Each side of a toy robot's head carries a domed oval cap in a deeper colour, so 100,000 are needed a year. Take the top of the dome as datum. The cap fills a window 22.7 mm wide and 28.9 mm high, which the head's front and rear shells form together, meeting on its upright centre line. Inside, each shell offers three ribs, 1.1 mm thick, at the middle and 6 mm above and below. Their slots lie 9 mm under the datum and run from 11.6 to 15.15 mm out from the seam; they are 1.92 mm high in the front shell and 2.2 mm in the rear. A child may pull the cap outward with 90 N or press on one edge, and it must neither come out nor rock.

Since the shells close round the cap, it needs no clip or screw. A tab on each side, 15 mm wide and 2 mm thick, reaches 15 mm from the seam into the three slots. The outer ribs, 12 mm apart, keep the cap from rocking, and the tighter front slots hold it upright during assembly.

Each tab takes 45 N of the pull. If only 15 mm of the cap's wall carried the bending, the stress would be 45 x 3 / (15 x 1.5² / 6) = 24 MPa, against some 40 for ABS.

The cap is injection moulded in coloured ABS, hollow and open behind, with 1.5 mm walls and a draft of 1.5 degrees. The dome has a radius of 42 mm and its edge 0.8 mm. Front and rear are mirror images, so one mould serves both ears.

CAD program (CadQuery, mm):

```python
"""Ear cap."""

from math import cos, pi, radians, sin, tan
import cadquery as cq

THIN_WALL = 1.5
DRAFT = 1.5
EAR_OVAL = (11.2, 14.3, -14.3, 0, 2.9, 2.7)
EAR_CROWN_R, EAR_EDGE_R = 42, 0.8
EAR_DEPTH = 10
EAR_TAB_REACH = 15
EAR_TAB_W = 15
TAB_T = 2


def slope(degrees):
    return tan(radians(degrees))


def closed_spline(points):
    edge = cq.Edge.makeSpline(
        [cq.Vector(*p) for p in points],
        periodic=True,
        parameters=list(range(len(points) + 1)),
    )
    return cq.Wire.assembleEdges([edge])


def superellipse(angle, fullness):
    c, s = cos(angle), sin(angle)
    r = (abs(c) ** fullness + abs(s) ** fullness) ** (-1 / fullness)
    return r * c, r * s


def oval(sizes, grown=0.0, count=32):
    """Points (across, up) round an oval, from its bottom."""
    half, top, bottom, widest, above, below = sizes
    points = []
    for k in range(count):
        angle = 2 * pi * (k / count - 0.25)
        high, fullness = (top - widest, above) if sin(angle) > 0 else (widest - bottom, below)
        u, v = superellipse(angle, fullness)
        points.append(((half + grown) * u, widest + (high + grown) * v))
    return points


def ear_prism(grown, z0, z1):
    """The ear cap's drafted outline, from z0 to z1 over its crown."""
    heights = [z0 + (z1 - z0) * k / 4 for k in range(5)]
    wires = [
        closed_spline([(u, v, z) for u, v in oval(EAR_OVAL, grown - (z + 2) * slope(DRAFT))])
        for z in heights
    ]
    return cq.Workplane(obj=cq.Solid.makeLoft(wires))


def crown(radius):
    """The crown's ball, with its poles on the Y axis, clear of the cap."""
    return cq.Workplane("XZ", origin=(0, 0, -EAR_CROWN_R)).sphere(radius)


def ear_hollow(wall):
    return ear_prism(-wall, -EAR_DEPTH - 1, 1).intersect(crown(EAR_CROWN_R - wall))


tabs = (
    cq.Workplane("XY", origin=(0, 0, -EAR_DEPTH))
    .rect(2 * EAR_TAB_REACH, EAR_TAB_W)
    .extrude(TAB_T)
    .edges("|Z")
    .fillet(1)
)

cap = (
    ear_prism(0, -EAR_DEPTH, 1)
    .intersect(crown(EAR_CROWN_R))
    .faces("%SPHERE")
    .edges()
    .fillet(EAR_EDGE_R)
    .union(tabs)
    .cut(ear_hollow(THIN_WALL))
)

result = cap
```
